- Carries a rolling float on a pool cleaner. In air it rests on one stop; under water the float lifts it through 90° to another.
- Datum: pivot pin, z along the cleaner's tubes toward the hose, x toward the tubes. Sizes are for the resting position.
- Pin: 3 mm, in a notch 13.5 mm wide in the cleaner's collar.
- Stops, both in the collar: a wall at x 4.2, which slopes out to 4.28 at its lower edge, z −6.5; and a rib whose underside lies at z 3.05, hollowed round the pin to a radius of 4.18 mm.
- Float: 75 mm across, 52 mm wide, centred at x −73.5, z −88.3. It must turn freely.
- Float axle: 6 mm thick, 4.6 mm at its far end; 63.1 mm between head and catch. It snaps in and ties both sides together.
- Lift: 1.55 N. Expect knocks against pool walls.
- 30,000 a year, outdoors in chlorinated water.

Knocks decide the material: HDPE gives and springs back. It must be a UV-stabilised grade, as plain HDPE turns brittle in the sun. The lift is small. At the root, 1.55 N × 115 mm = 178 N mm bends a strip of 13 × 5.4 mm to about 3 MPa.

The arm leaves the pivot straight, bends through 65° and opens into a fork round the float. The fork's bosses stand 53 mm apart, which leaves the float 0.5 mm on each side. Their eyes are 6.3 and 4.9 mm, so the stepped axle goes in from one side only. Their outer faces are 62.8 mm apart, 0.3 mm less than the axle holds.

At the root, a heel meets the wall in air, and a flat 3 mm from the pin meets the rib after 90°. The heel is three ribs instead of a solid lump, so it cools evenly.

The mould opens square to the fork, with its parting along the arm. Two side cores form the eyes.

CAD program (FreeCAD, mm):

```python
"""Float arm."""

import math
import FreeCAD as App
import Part
from FreeCAD import Vector

PLAY = 0.25  # running play between mouldings
SLIP = 0.3  # over a size that slides into a moulded seat
COLLAR_AT, COLLAR_PITCH, COLLAR_RIB_T = 514, 9.5, 3.5
FLOAT_AT = (-122, 421)
FLOAT_HALF = 26
ARM_SECTION = (13, 5.4)
ARM_BEND_R = 48
ARM_ANGLE = 65
ARM_EYE_R, ARM_HEEL, ARM_HEEL_AT, ARM_ROOT = 4, 4.25, 6.5, 22
ARM_BACK = (COLLAR_PITCH - COLLAR_RIB_T) / 2  # from the pin to the face that meets the collar's middle rib
ARM_PIVOT = (-48.5, COLLAR_AT - COLLAR_PITCH / 2)
PIN_D = 3
FORK_DEPTH, FORK_HALF, FORK_CORNER_R, FORK_SECTION = 48, 29, 8, (4.4, 6.6)
FORK_BOSS_R = 6
FORK_BACK = FORK_HALF + FORK_SECTION[0] / 2 + 0.2
AXLE_HEAD_R = 4.5
AXLE_D = 6
AXLE_NECK_D = 4.6


def tan(angle):
    return math.tan(math.radians(angle))


FLOAT_CENTRE = Vector(FLOAT_AT[0] - ARM_PIVOT[0], 0, FLOAT_AT[1] - ARM_PIVOT[1])  # from the arm's pivot
FORK = App.Placement(FLOAT_CENTRE, App.Rotation(Vector(0, 1, 0), ARM_ANGLE - 90))


def polygon(points):
    """A closed wire through the points."""
    points = [Vector(*p) for p in points]
    return Part.makePolygon(points + [points[0]])


def turned(points):
    """A solid of revolution about z from (radius, height) points."""
    profile = Part.Face(polygon([(r, 0, z) for r, z in points]))
    return profile.revolve(Vector(0, 0, 0), Vector(0, 0, 1), 360)


def bent_line(start, bends, end):
    """Straights and arcs; bends are (corner, radius), with radius 0 for a sharp corner."""
    edges = []
    here = start
    following = [corner for corner, _ in bends[1:]] + [end]
    for (corner, radius), after in zip(bends, following):
        back = (here - corner).normalize()
        ahead = (after - corner).normalize()
        half = back.getAngle(ahead) / 2
        first = corner + back * (radius / math.tan(half))
        last = corner + ahead * (radius / math.tan(half))
        edges.append(Part.LineSegment(here, first).toShape())
        if radius:
            middle = corner + (back + ahead).normalize() * (radius / math.sin(half) - radius)
            edges.append(Part.Arc(first, middle, last).toShape())
        here = last
    edges.append(Part.LineSegment(here, end).toShape())
    return Part.Wire(edges)


def strip_section(width, thick):
    """The arm's section: slightly crowned, with round edges. Its width lies along y."""
    edge = thick / 2 - width / 2 * tan(2)
    crown = Vector(thick / 2, 0, 0)
    return bent_line(crown, [
        (Vector(edge, width / 2, 0), 2),
        (Vector(-edge, width / 2, 0), 2),
        (Vector(-thick / 2, 0, 0), 0),
        (Vector(-edge, -width / 2, 0), 2),
        (Vector(edge, -width / 2, 0), 2),
    ], crown)


FORK_BASE = FORK.multVec(Vector(FORK_DEPTH, 0, 0))
ARM_CORNER = Vector(0, 0, FORK_BASE.z - FORK_BASE.x / tan(ARM_ANGLE))

width, thick = ARM_SECTION
face = FLOAT_HALF + 2 * PLAY

# root: the eye, and a heel on each side that meets the collar; the high one is three ribs
side = -width / 2 - 1
eye = Part.makeCylinder(ARM_EYE_R, width + 2, Vector(0, side, 0), Vector(0, 1, 0))
heel = Part.Face(polygon([
    (ARM_EYE_R, side, 0),
    (-ARM_BACK, side, 0),
    (-ARM_BACK, side, -ARM_HEEL_AT - 1.5),
    (0, side, -ARM_ROOT),
    (ARM_HEEL, side, -ARM_HEEL_AT),
])).extrude(Vector(0, width + 2, 0))
outline = Part.Face(polygon([
    (0, width / 2, -30),
    (-5, width / 2 - 0.25, -30),
    (-5, 0.25 - width / 2, -30),
    (0, -width / 2, -30),
    (5, 0.25 - width / 2, -30),
    (5, width / 2 - 0.25, -30),
])).extrude(Vector(0, 0, 60))
arm = eye.fuse(heel).removeSplitter().common(outline)

top = 1 - ARM_EYE_R
for y in (-width / 5, width / 5):
    wires = []
    for depth in (0, ARM_HEEL):
        x = thick / 2 + 0.05 + depth
        grow = depth * tan(3)
        half = width / 12 + grow
        wires.append(polygon([
            (x, y - half, top - ARM_ROOT - grow),
            (x, y + half, top - ARM_ROOT - grow),
            (x, y + half, top + grow),
            (x, y - half, top + grow),
        ]))
    arm = arm.cut(Part.makeLoft(wires, True, True))

section = strip_section(width - 0.6, thick).translated(Vector(0, 0, -ARM_HEEL_AT))
path = bent_line(Vector(0, 0, -ARM_HEEL_AT), [(ARM_CORNER, ARM_BEND_R)], FORK_BASE)
arm = arm.fuse(path.makePipeShell([section], True, False)).removeSplitter()
arm = arm.cut(Part.makeCylinder((PIN_D + SLIP) / 2, width + 1, Vector(0, -(width + 1) / 2, 0), Vector(0, 1, 0)))

# fork, with an eye for the axle on each prong
path = bent_line(
    Vector(0, FORK_HALF, 0),
    [(Vector(FORK_DEPTH, FORK_HALF, 0), FORK_CORNER_R), (Vector(FORK_DEPTH, -FORK_HALF, 0), FORK_CORNER_R)],
    Vector(0, -FORK_HALF, 0),
)
section = Part.Wire([Part.Ellipse(
    Vector(0, FORK_HALF, FORK_SECTION[1] / 2),
    Vector(0, FORK_HALF + FORK_SECTION[0] / 2, 0),
    Vector(0, FORK_HALF, 0),
).toShape()])
fork = path.makePipeShell([section], True, False).transformed(FORK.toMatrix())
arm = arm.fuse(fork).removeSplitter()

boss = turned([
    (0, face),
    (FORK_BOSS_R - 1.5, face),
    (FORK_BOSS_R - 0.5, face + 0.2),
    (FORK_BOSS_R, face + 1),
    (FORK_BOSS_R, FORK_BACK - 1.2),
    (AXLE_HEAD_R + 0.3, FORK_BACK),
    (0, FORK_BACK),
])
for y, shank in ((-1, AXLE_D), (1, AXLE_NECK_D)):
    place = App.Placement(FLOAT_CENTRE, App.Rotation(Vector(1, 0, 0), -90 * y))
    arm = arm.fuse(boss.transformed(place.toMatrix())).removeSplitter()
    arm = arm.cut(Part.makeCylinder((shank + SLIP) / 2, FORK_BACK + 1, FLOAT_CENTRE, Vector(0, y, 0)))

result = arm.removeSplitter()
Part.show(result)
```
